A belt drive's gearbox stands on this part, which ties it to two cross rails of a packaging machine that is hosed down. From the gearbox's centre, with x to the right and y to the rear, the gearbox takes M8 bolts at (±36.75, ±45) mm; the rails have M8 holes at (±60, 85), (-30, -85) and (60, -75) and leave y = -65 to 70 open between them; and the drive must slide 15 mm along y to tension the belt. The pulley's axis is 65 mm above the gearbox's feet and must be 71 mm above the rails, the belt pulls forward with 2.8 kN at x = -82, nothing may lie under the pulley (x = -63 to -104, y = ±46), and 2,500 are wanted a year.

The height from rails to feet leaves 6 mm, so a flat plate does the job. It is laser-cut from S235, which makes every slot and hole in one operation without tooling, and zinc-plated against water.

The plate is 198 mm long and 150 wide at the rear. In front of y = 54 its left edge steps in to x = -45, which keeps it out from under the pulley. The four rail screws pass through 9 mm slots along y; three run out at the plate's edges and one is closed. Together they allow 19 mm of travel.

Friction must hold the belt's pull, since the slots point along it. The pull and its twist put at most 1.3 kN on one screw. An M8 screw tightened to 16 kN holds 16 x 0.15 = 2.4 kN. The gearbox's bolt heads hang below the plate, in the gap between the rails.

The part in FreeCAD (millimetres):

```python
"""Base plate."""

import FreeCAD as App
import Part
from FreeCAD import Vector

FOOT_X, FOOT_Y, FOOT_HOLE = 36.75, 45, 9
PAD_OUT = 45
PLATE_T, PLATE_X, PLATE_FRONT, PLATE_REAR, NOTCH_Y = 6, 75, -101, 97, 54
SLOT_W, SLOT_X, SLOT_NEAR_X, REAR_SLOT, FRONT_SLOT, CLOSED_SLOT = 9, 60, -30, 75.5, -75.5, (-85.5, -45.5)
FOOT_BOLTS = [(x * FOOT_X, y * FOOT_Y) for x in (-1, 1) for y in (-1, 1)]


def slot(x, start, end):
    """Slot along y, with its end centres at start and end."""
    r = SLOT_W / 2
    a, b = Vector(x + r, start, 0), Vector(x + r, end, 0)
    c, d = Vector(x - r, end, 0), Vector(x - r, start, 0)
    wire = Part.Wire([
        Part.LineSegment(a, b).toShape(),
        Part.Arc(b, Vector(x, end + r, 0), c).toShape(),
        Part.LineSegment(c, d).toShape(),
        Part.Arc(d, Vector(x, start - r, 0), a).toShape(),
    ])
    return Part.Face(wire).extrude(Vector(0, 0, PLATE_T))


corners = [(PLATE_X, PLATE_FRONT), (PLATE_X, PLATE_REAR), (-PLATE_X, PLATE_REAR), (-PLATE_X, NOTCH_Y), (-PAD_OUT, NOTCH_Y), (-PAD_OUT, PLATE_FRONT)]
outline = Part.makePolygon([Vector(x, y, 0) for x, y in corners + corners[:1]])
plate = Part.Face(outline).extrude(Vector(0, 0, PLATE_T))

# the open slots run out past the plate's edge
for x, start, end in (
    (SLOT_X, REAR_SLOT, PLATE_REAR + SLOT_W),
    (-SLOT_X, REAR_SLOT, PLATE_REAR + SLOT_W),
    (SLOT_NEAR_X, PLATE_FRONT - SLOT_W, FRONT_SLOT),
    (SLOT_X, *CLOSED_SLOT),
):
    plate = plate.cut(slot(x, start, end))

# upright edges at the front, the rear and the notch
upright = [e for e in plate.Edges if abs(e.CenterOfMass.z - PLATE_T / 2) < 0.01]
plate = plate.makeFillet(3, [e for e in upright if min(abs(e.CenterOfMass.y - y) for y in (PLATE_FRONT, PLATE_REAR, NOTCH_Y)) < 0.01])

for x, y in FOOT_BOLTS:
    plate = plate.cut(Part.makeCylinder(FOOT_HOLE / 2, PLATE_T, Vector(x, y, 0)))

result = plate
Part.show(result)
```
